Hot slag and small offcuts fall through a laser cutting table. We need a container to catch them, which people lift out by hand through the table's frame after removing the support slats.

It stands on a flat sheet floor; take that as z = 0. The way out is a rectangular window in the frame straight above, 635 mm across the machine by 865 mm along it. The frame tubes at its two ends start at z = 232. Fume is drawn sideways through an opening whose lower edge is at z = 92, and the container must not stand in that draught.

Users empty it when it weighs about 30 kg with its contents, gripping it at the two ends that face along the machine. Red-hot drops land in it all day. 28 per machine make 840 a year.

The window sets the plan: 628 x 855 mm leaves 3.5 mm at each side and 5 mm at each end on the way up. The draught sets the height: 90 mm keeps the rim 2 mm below the opening.

I make it from 1.5 mm S235 sheet, laser-cut with all four sides folded up, and leave it bare because slag would burn off any paint. Small notches at the corners let the sides fold freely. Walls that ended at these notches would leave a gap of about 4 mm up the full height of each corner, and much of the slag is finer than that, so it would trickle out as the tray is carried. Above the folds, each wall therefore runs 3 mm further at both ends, so that the walls meet, and the corners are welded shut from floor to rim. The weld also fills the notches at the floor.

The sheet weighs 0.80 m² x 1.5 mm x 7.85 = 9.4 kg and the two lifting hoops 0.4 kg. Empty, the tray thus weighs 9.8 kg, so about 20 kg of slag can go in before it reaches the lifting weight.

Hand slots in the end walls would not be safe to lift by: fingers in them stand out about 20 mm, and with only 5 mm between end wall and frame tube they would be crushed on the way up. So a hoop of 10 mm round bar, 130 mm wide inside and 85 mm high, is welded to the floor 50 mm inside each end wall. That leaves room for a gloved hand within the tray's plan, and the hoop stays below the rim. Slag lands on the hoops too, so the tray is lifted with thick gloves, once it has cooled.

CAD program (FreeCAD, mm):

```python
"""Slag tray."""

import math

import FreeCAD as App
import Part
from FreeCAD import Vector


def span(pair):
    return pair[1] - pair[0]


TROUGH_T = 1.5
SLAG_TRAYS_X, SLAG_TRAY_Y, SLAG_TRAY_H = ((228, 684), (696, 1324)), (50, 905), 90  # one under each window of the frame
HOOP_W, HOOP_H, HOOP_D, HOOP_GAP = 130, 85, 10, 50  # lifting hoop: inside width, height, bar, and room for the hand to the end wall


def block(x, y, bottom, top, radius):
    """A block of half sizes x and y, with its two lower edges along y rounded."""
    box = Part.makeBox(2 * x, 2 * y, top - bottom, Vector(-x, -y, bottom))
    edges = [e for e in box.Edges
             if abs(e.CenterOfMass.z - bottom) < 1e-6 and abs(abs(e.CenterOfMass.x) - x) < 1e-6]
    return box.makeFillet(radius, edges)


def bent(x, y, height, t):
    """Sheet folded up at both ends in x; inside radius t."""
    return block(x, y, 0, height, 2 * t).cut(block(x - t, y, t, height, t))


width = span(SLAG_TRAYS_X[1])

t, w, d, h = TROUGH_T, width / 2, span(SLAG_TRAY_Y) / 2, SLAG_TRAY_H
side, top, bend = (HOOP_W + HOOP_D) / 2, HOOP_H - HOOP_D / 2, 1.5 * HOOP_D

# hoop, upright, with its feet on z = 0
m = bend * (1 - math.sqrt(0.5))  # from the sharp corner to the middle of the bend
path = Part.Wire([
    Part.LineSegment(Vector(-side, 0, 0), Vector(-side, 0, top - bend)).toShape(),
    Part.Arc(Vector(-side, 0, top - bend), Vector(m - side, 0, top - m), Vector(bend - side, 0, top)).toShape(),
    Part.LineSegment(Vector(bend - side, 0, top), Vector(side - bend, 0, top)).toShape(),
    Part.Arc(Vector(side - bend, 0, top), Vector(side - m, 0, top - m), Vector(side, 0, top - bend)).toShape(),
    Part.LineSegment(Vector(side, 0, top - bend), Vector(side, 0, 0)).toShape(),
])
bar = Part.Wire([Part.makeCircle(HOOP_D / 2, Vector(-side, 0, 0), Vector(0, 0, 1))])
hoop = path.makePipeShell([bar], True, False)

tray = bent(w, d - 3 * t, h, t)
ends = bent(d, w - 3 * t, h, t).rotated(Vector(0, 0, 0), Vector(0, 0, 1), 90)

# above the folds the walls run on until they meet, and are welded
walls = Part.makeBox(2 * w, 2 * d, h - 2 * t, Vector(-w, -d, 2 * t))
walls = walls.cut(Part.makeBox(2 * (w - t), 2 * (d - t), h, Vector(t - w, t - d, 0)))
tray = tray.fuse([ends, walls]).removeSplitter()

# weld that fills the notches at the floor
welds = [Part.makeBox(4, 4, 4, Vector(i * (w - 2 * t) - 2, j * (d - 2 * t) - 2, 2 * t - 2))
         for i in (-1, 1) for j in (-1, 1)]
tray = tray.fuse(welds).removeSplitter()

hoops = [hoop.translated(Vector(0, s * (d - t - HOOP_GAP - HOOP_D / 2), t)) for s in (-1, 1)]
tray = tray.fuse(hoops).removeSplitter()

result = tray
Part.show(result)
```
